Design the hub that joins a ribbed rubber tyre to a servo's round horn on an indoor teaching robot; twelve are needed a year. The datum is the horn's outer face on the axle. The horn is 21 mm across and 2 mm thick, with four 2.2 mm holes at 7.5 mm radius, whose screw heads stand 1.6 mm high on the servo's side. A central screw with a 5.6 mm head must stay reachable from outside. The tyre, 60 × 20 mm, has a 27.4 mm bore with a 13 mm wide seat, and its middle lies 5.4 mm outboard of the datum. The servo's collar ends 5 mm inboard. A white film ring, 22 to 33 mm across, sticks to the hub's inner face 3.6 mm inboard, and an infrared sensor must see dark through its windows. The wheel carries 10.3 N and up to 0.30 N m.

Everything here is round about one axis, so the hub is turned from aluminium bar, 34 mm across and 18 mm wide.

A pilot of 21.1 mm centres the horn. It is 3.6 mm deep, the sum of horn and screw heads, so the heads end flush with the inner face and the tyre sits close to the servo. The horn bears on a 5 mm web with four M2 threads. At stall each screw takes 0.30 / 0.0075 / 4 = 10 N. A 7 mm bore passes the central screw's head.

The tyre sits in a groove 29 mm across and 13 mm wide, which stretches its bore by 1.6 mm for grip. Flanges 2.5 mm high keep it from walking off, yet let it be stretched on by hand. A 23 mm dish from outside saves weight and leaves 3 mm under the seat.

Matt black paint gives the sensor its dark ground. Pilot and threads are masked to keep their fit.

CAD program (CadQuery, mm):

```python
"""Wheel hub. The inner face lies on z = 0."""

import cadquery as cq

TRACK = 194
HUB_D, HUB_W = 34, 18
HUB_SEAT_D, HUB_SEAT_W = 29, 13  # groove for the tyre
HUB_DISH_D, HUB_WEB, HUB_BORE, HUB_CHAMFER = 23, 5, 7, 0.4
SERVO_X = 75
HORN_D = 21
HORN_TOP = 16.6
HORN_HOLES_R = 7.5
HUB_PILOT_D = HORN_D + 0.1
HUB_PILOT_DEPTH = SERVO_X + HORN_TOP - (TRACK - HUB_W) / 2
HORN_AT = [(HORN_HOLES_R, 0), (0, HORN_HOLES_R), (-HORN_HOLES_R, 0), (0, -HORN_HOLES_R)]

dish = (
    cq.Workplane("XY")
    .workplane(offset=HUB_PILOT_DEPTH + HUB_WEB)
    .circle(HUB_DISH_D / 2)
    .extrude(HUB_W)
)
seat = (
    cq.Workplane("XY")
    .workplane(offset=(HUB_W - HUB_SEAT_W) / 2)
    .circle(HUB_D)
    .circle(HUB_SEAT_D / 2)
    .extrude(HUB_SEAT_W)
)

hub = (
    cq.Workplane("XY")
    .circle(HUB_D / 2)
    .extrude(HUB_W)
    .cut(cq.Workplane("XY").circle(HUB_PILOT_D / 2).extrude(HUB_PILOT_DEPTH))
    .cut(dish)
    .faces("<Z or >Z")
    .edges()
    .chamfer(HUB_CHAMFER)
    .cut(seat)
    .cut(cq.Workplane("XY").circle(HUB_BORE / 2).extrude(HUB_W))
    .cut(cq.Workplane("XY").pushPoints(HORN_AT).circle(1).extrude(HUB_W))  # M2
)

result = hub
```
